This plate closes the undriven end of a milling machine's bed and stands it on its foot. Take the long-axis screw's centreline as datum.

- Two bed members end flush against the inner face. Their M12 cores lie 232.5 and 277.5 either side, 5.5 above the axis.
- Two angle brackets under the end cross member offer M8 holes 67 either side, 5.5 above.
- Outside sits the screw's floating bearing block: M5 holes 46 apart, level with the axis and 18 below. The screw is 16 mm.
- A rubber foot lies 42 below the axis. Its four M5 screws come up 150 and 270 either side, 5 outside the inner face, and stand 10 out of its top.
- The gantry's 10 mm under plate, centred 32 below the axis, stops 17.5 mm short of the inner face at the end of travel. Two 10 x 18 mm rubber pegs must catch it 4.5 mm later, at up to 3.4 kN together.

Between the side beams there is 600 mm. One a year.

A crash is the worst case. I put the pegs 50 mm either side of the screw, 1.7 kN each. If only the M12 screws held the plate, the bending would be 1.7 kN x 182.5 mm = 310 N m. The 20 mm screw hole leaves a 55 x 10 section, which would see about 340 MPa, beyond yield. So the two brackets are bolted on through M8 threads, only 17 mm further out than the pegs, and 10 mm is enough.

The plate is 600 x 75 x 10, milled from 6061-T6. Its lower edge rests on the foot and has four M5 threads for it.

The peg seats are 9.8 mm, for a press fit, and 5 mm deep. That leaves 13 mm proud, and 17.5 - 13 gives the 4.5 mm asked for. The drill's point still stays inside the plate.

The bearing block's M5 holes are tapped through, and a 20 mm hole passes the screw.

The part in CadQuery (millimetres):

```python
"""Idle end plate.

Its inner face is z = 0 and its lower edge y = 0, with y up and z outward. The screw's axis lies at x = 0, y = 42."""

import math
import cadquery as cq

SIDES = (-1, 1)
PITCH = {2: 0.4, 3: 0.5, 4: 0.7, 5: 0.8, 6: 1, 8: 1.25, 12: 1.75}
TAP_DRILL = {2: 1.6, 3: 2.5, 4: 3.3, 5: 4.2, 6: 5, 8: 6.8, 12: 10.2}
CLEARANCE = {2: 2.4, 3: 3.4, 4: 4.5, 5: 5.5, 6: 6.6, 8: 9, 12: 13.5}
LEAD_IN = 0.5  # chamfer at the mouth of each seat
DRILL_POINT = 0.3  # a 118 degree point's length, in diameters
CELL = 45
CORE_THREAD = 12
BRACKET_HOLE = CELL / 2
BED_CLEAR = 600  # the members' ends are milled: the cross members space the X rails, and the lower members seat the end plates
BED_UNDER = 45
BED_TOP = BED_UNDER + 2 * CELL
LOWER_SLOT = BED_UNDER + CELL / 2
LOWER_Y = BED_CLEAR / 2 - CELL
END_H, END_T, END_BRACE_Y = 75, 10, 67
FOOT_T = 20
FOOT_SCREW_Y = (-270, -150, 150, 270)
FOOT_SINK = 10
PLATE_W = 120
CHEEK_H = 420
BEAM_UNDER = BED_TOP + 200
BEAM_TOP = BEAM_UNDER + PLATE_W
CHEEK_UNDER = BEAM_TOP - CHEEK_H
UNDER_T = 10
BUFFER_L = 18
BUFFER_SEAT = 9.8
BUFFER_PROUD = 13  # they are met 4.5 past the ends of X
X_BUFFER_Y = 50
SCREW_WAY = 20
X_HOUSING_H = 27  # centre height
X_SCREW_Z = CHEEK_UNDER + X_HOUSING_H
SUPPORT_ACROSS = 46
SUPPORT_ROWS = (0, -18)

BRACKET_THREAD, SUPPORT_THREAD, FOOT_THREAD = 8, 5, 5
FOOT_SCREW_L = 20

# Heights above the plate's lower edge
SCREW_Y = X_SCREW_Z - FOOT_T
END_SCREW_Y = LOWER_SLOT - FOOT_T
BRACKET_Y = BED_TOP - CELL - BRACKET_HOLE - FOOT_T
BUFFER_Y = CHEEK_UNDER - UNDER_T / 2 - FOOT_T

# The plate, with its through holes
plate = (
    cq.Workplane("XY")
    .box(BED_CLEAR, END_H, END_T, centered=(True, False, False))
    .faces(">Z")
    .workplane(origin=(0, 0, 0))
    .pushPoints([(s * LOWER_Y + x, END_SCREW_Y) for s in SIDES for x in (-CELL / 2, CELL / 2)])
    .hole(CLEARANCE[CORE_THREAD])
    .pushPoints([(s * END_BRACE_Y, BRACKET_Y) for s in SIDES])
    .hole(BRACKET_THREAD)
    .pushPoints([(s * SUPPORT_ACROSS / 2, SCREW_Y + y) for s in SIDES for y in SUPPORT_ROWS])
    .hole(SUPPORT_THREAD)
    .pushPoints([(0, SCREW_Y)])
    .hole(SCREW_WAY)
)

# The foot screws' threads, blind and 1.5 pitches past the tip, in the lower edge
thread_depth = math.ceil(FOOT_SCREW_L + FOOT_SINK - FOOT_T + 1.5 * PITCH[FOOT_THREAD])
drill_depth = thread_depth + 2 * PITCH[FOOT_THREAD]
foot_holes = cq.Workplane("XZ", origin=(0, 0, END_T / 2)).pushPoints([(x, 0) for x in FOOT_SCREW_Y])
plate = plate.cut(foot_holes.circle(FOOT_THREAD / 2).extrude(-thread_depth))
plate = plate.cut(foot_holes.circle(TAP_DRILL[FOOT_THREAD] / 2).extrude(-drill_depth))

# The buffers' seats, in the inner face
seat_r, seat_depth = BUFFER_SEAT / 2, BUFFER_L - BUFFER_PROUD
seat = (
    cq.Workplane("XZ")
    .polyline([
        (0, 0),
        (seat_r + LEAD_IN, 0),
        (seat_r, LEAD_IN),
        (seat_r, seat_depth),
        (0, seat_depth + DRILL_POINT * BUFFER_SEAT),
    ])
    .close()
    .revolve(360, (0, 0), (0, 1))
)
for s in SIDES:
    plate = plate.cut(seat.translate((s * X_BUFFER_Y, BUFFER_Y, 0)))

result = plate
```
